- One of two grips, in the left and right sides of a countertop cabinet, by which one person lifts it.
- Load: the cabinet weighs up to 10 kg, so 50 N upward on each grip; allow 100 N for a jerk.
- It sits in a flat area of a 0.6 mm stainless side, which may be cut as the grip needs. From the grip's centre that area reaches 68 mm up and 114 mm to front and back.
- Depth behind the sheet's outer face: 17.5 mm, up to a warm inner wall.
- It may stand 3 mm out from the sheet.
- Four adult fingers must fit, and no sheet edge may touch them.
- It goes in from outside, before the side is mounted; afterwards nobody can reach behind it.
- 60,000 a year.

With so little depth, the grip is a scoop rather than a bar. The pocket is 104 × 35 mm, wide enough for four fingers. It is 15 mm deep at the top, where they lift, and rises to about 6.5 mm at the bottom. With its 2 mm wall it ends 14.8 mm behind the sheet, 2.7 mm short of the inner wall.

The lifting force goes straight from the pocket's upper wall into the edge of the opening: 100 N over 88 × 0.6 mm is 1.9 MPa. A 124 × 52 mm bezel, 2.2 mm thick, covers the cut edge.

Two wings at the ends snap behind the sheet, so no tool is needed there. Each bends 0.8 mm over 8.5 mm of length; at 1.2 mm thick that strains it 1.5 × 1.2 × 0.8 / 8.5² = 2 %, which PC-ABS stands for a single snap. The piece is injection moulded, and one forked slide forms both wings.

The part in FreeCAD (millimetres):

```python
"""Handle."""

import math

import FreeCAD as App
import Part
from FreeCAD import Vector

T = 0.6
WALL = 2
DRAFT = 1
BEZEL = (124, 52, 15)
BEZEL_T = 2.2
POCKET, POCKET_DEEP, POCKET_SHALLOW = (104, 35, 8), 15, 5
WING_X, WING_Y, WING_W, WING_LONG, WING_T, CATCH = 56.6, 5, 8, 10.5, 1.2, 0.8  # snap wings


def rounded(length, width, radius, z):
    """A rectangle with rounded corners."""
    x, y = length / 2 - radius, width / 2 - radius
    corners = [
        Part.makeCircle(radius, Vector(cx, cy, z), Vector(0, 0, 1), start, start + 90)
        for cx, cy, start in ((x, y, 0), (-x, y, 90), (-x, -y, 180), (x, -y, 270))
    ]
    edges = []
    for corner, following in zip(corners, corners[1:] + corners[:1]):
        line = Part.makeLine(corner.Vertexes[-1].Point, following.Vertexes[0].Point)
        edges += [corner, line]
    return Part.Wire(edges)


def top_face(shape):
    return max(shape.Faces, key=lambda face: face.CenterOfMass.z)


def pocket(wall):
    """The handle's scoop, deepest at the top where the fingers lift."""
    half = POCKET[1] / 2 + WALL + 1
    deep, shallow = BEZEL_T - POCKET_DEEP - wall, BEZEL_T - POCKET_SHALLOW - wall
    height = 2 * POCKET_DEEP
    inset = height * math.tan(math.radians(DRAFT))
    length, width, radius = POCKET[0] + 2 * wall, POCKET[1] + 2 * wall, POCKET[2] + wall

    # the floor's arc starts level at the deep side
    rise = shallow - deep
    arc_radius = ((2 * half) ** 2 + rise**2) / (2 * rise)
    angle = math.atan2(rise, 2 * half)
    x = -BEZEL[0]
    middle = Vector(
        x, half - arc_radius * math.sin(angle), deep + arc_radius * (1 - math.cos(angle))
    )
    start, end = Vector(x, half, deep), Vector(x, -half, shallow)
    arc = Part.Arc(start, middle, end).toShape()
    lines = Part.makePolygon([end, Vector(x, -half, BEZEL_T), Vector(x, half, BEZEL_T), start])
    side = Part.Face(Part.Wire([arc] + lines.Edges)).extrude(Vector(2 * BEZEL[0], 0, 0))

    top = 0 if wall else BEZEL_T
    scoop = Part.makeLoft(
        [
            rounded(length, width, radius, top),
            rounded(length - 2 * inset, width - 2 * inset, radius - inset, top - height),
        ],
        True,
        True,
    ).common(side)
    floor = next(face for face in scoop.Faces if isinstance(face.Surface, Part.Cylinder))
    return scoop.makeFillet(1 + wall / 2, floor.Edges)


root, tip, seat = (POCKET[0] + WALL) / 2, WING_X + CATCH, -T - 0.2
profile = [
    (root, -WING_LONG), (WING_X - CATCH, -WING_LONG), (tip, seat), (tip - WING_T, seat),
    (WING_X - CATCH - 1, WING_T - WING_LONG), (root, WING_T - WING_LONG),
]
points = [Vector(x, WING_Y - WING_W / 2, z) for x, z in profile]
wing = Part.Face(Part.makePolygon(points + points[:1])).extrude(Vector(0, WING_W, 0))

bezel_inset = BEZEL_T * math.tan(math.radians(3))
bezel = Part.makeLoft(
    [
        rounded(*BEZEL, 0),
        rounded(
            BEZEL[0] - 2 * bezel_inset, BEZEL[1] - 2 * bezel_inset, BEZEL[2] - bezel_inset, BEZEL_T
        ),
    ],
    True,
    True,
)
handle = (
    bezel.makeFillet(1.5, top_face(bezel).Edges)
    .fuse(pocket(WALL))
    .fuse(wing)
    .fuse(wing.mirror(Vector(0, 0, 0), Vector(1, 0, 0)))
    .cut(pocket(0))
)
rim = min(top_face(handle).Wires, key=lambda wire: wire.BoundBox.XLength).Edges
handle = handle.makeFillet(1, rim)

result = handle
Part.show(result)
```
